The rear left drive hub of a small robot is steered by an arm on top of it. Take the kingpin's axis and the hub's flat top as datum, x toward the wheel, y toward the steering linkage. The flat reaches from x = −77 to −17 mm. It has four M8 threads at x = −63 and −32, y = ±21 mm, and two upright 8 mm dowels at x = −47.5, y = ±21 mm. A kingpin with a 30 mm collar, clamped by an M10 screw, stands on the axis with its end 10 mm above the flat. The track rod's M10 ball stud is at x = −22, y = 145 mm, with its ball 37 mm above the flat. A beam passes 16 mm above the flat. Loads are 3.4 kN down at the kingpin, 1.5 kN sideways 26 mm above the flat, and 1.8 kN along the track rod. Thirty are made a year.

One plate can be both kingpin seat and steering lever, which saves a joint between them. I cut it by laser from 12 mm S355, leaving 4 mm under the beam. Nothing may stand proud there, so the four M8 screws are countersunk.

The kingpin lies 17 mm beyond the edge of the hub's flat, so the plate works as a short cantilever. The side load acts 20 mm above the plate's middle, so the two loads add up to 3.4 × 17 + 1.5 × 20 = 88 N m. Over a section 90 × 12 mm that is 41 MPa.

A 30 mm counterbore, 2 mm deep, locates the kingpin, and 10 mm of M10 thread remain beneath it. The dowels pass 8.1 mm holes and back up the screws in shear.

Toward the ball stud the arm tapers to 32 mm. A triangular window leaves two legs, about 24 mm wide at the root; they take the rod's bending as push and pull, at roughly 8 MPa. The ball stands 31 mm above the plate's middle, which twists the legs by up to 33 MPa.

The model, in FreeCAD:

```python
"""Hub arm."""

import math

import FreeCAD as App
import Part
from FreeCAD import Vector

arm_plate = 12  # thickness
clear = {3: 3.4, 4: 4.5, 5: 5.5, 6: 6.6, 8: 9, 10: 11}
countersink_d = 18  # ISO 10642 M8, as the arm passes under the beam
dowel_hole = 8.1
pilot_bore, pilot_depth = dict(upper=30, lower=25), 2  # H7 counterbore that locates the kingpin; this arm has the upper one
kingpin_thread = 10
crank_reach = 145  # from the axle to the line of the rods
arm_pin_x = -22  # from the kingpin
stud_hole = 10.2
case_back = -77
arm_screws = [(x, s * 21) for x in (-63, -32) for s in (-1, 1)]
arm_dowels = [((arm_screws[0][0] + arm_screws[2][0]) / 2, y) for _, y in arm_screws[:2]]
knuckle_half = 45


def outline(points, radius=0):
    """A closed outline. Its corners have the given radius, or their own as a third number."""
    corners = [Vector(p[0], p[1], 0) for p in points]
    ends, arcs = [], []
    for i, p in enumerate(points):
        corner = corners[i]
        r = p[2] if len(p) > 2 else radius
        if not r:
            ends.append((corner, corner))
            arcs.append(None)
            continue
        to_last = (corners[i - 1] - corner).normalize()
        to_next = (corners[(i + 1) % len(corners)] - corner).normalize()
        half = to_last.getAngle(to_next) / 2
        start = corner + to_last * (r / math.tan(half))
        end = corner + to_next * (r / math.tan(half))
        middle = corner + (to_last + to_next).normalize() * (r / math.sin(half) - r)
        ends.append((start, end))
        arcs.append(Part.Arc(start, middle, end).toShape())
    edges = []
    for i, arc in enumerate(arcs):
        if arc:
            edges.append(arc)
        edges.append(Part.makeLine(ends[i][1], ends[(i + 1) % len(ends)][0]))
    return Part.Face(Part.Wire(edges))


def holes(points, diameter):
    return [Part.Face(Part.Wire(Part.makeCircle(diameter / 2, Vector(x, y, 0)))) for x, y in points]


def arm_outline(back, front):
    tip = 16
    arm = outline([(back, -knuckle_half, 4), (front, -knuckle_half, 4), (front, knuckle_half, 4), (arm_pin_x + tip, crank_reach + tip, 13), (arm_pin_x - tip, crank_reach + tip, 13), (back, knuckle_half, 4)])
    window = outline([(-52, 48), (front - 26, 48), (arm_pin_x, 122, 5)], 7)
    return arm.cut([window] + holes([(arm_pin_x, crank_reach)], stud_hole)).Faces[0]


sketch = arm_outline(case_back, 22)
end = "upper"
on_hub = True

arm = sketch.extrude(Vector(0, 0, arm_plate))
cuts = [
    Part.makeCylinder(kingpin_thread / 2, arm_plate),
    Part.makeCylinder(pilot_bore[end] / 2, pilot_depth, Vector(0, 0, arm_plate - pilot_depth)),
]
if on_hub:
    countersink_depth = (countersink_d - clear[8]) / 2  # 90 degrees
    for x, y in arm_screws:
        cuts.append(Part.makeCylinder(clear[8] / 2, arm_plate, Vector(x, y, 0)))
        cuts.append(Part.makeCone(clear[8] / 2, countersink_d / 2, countersink_depth, Vector(x, y, arm_plate - countersink_depth)))
    cuts += [hole.extrude(Vector(0, 0, arm_plate)) for hole in holes(arm_dowels, dowel_hole)]
for tool in cuts:
    arm = arm.cut(tool)

result = arm.removeSplitter()
Part.show(result)
```
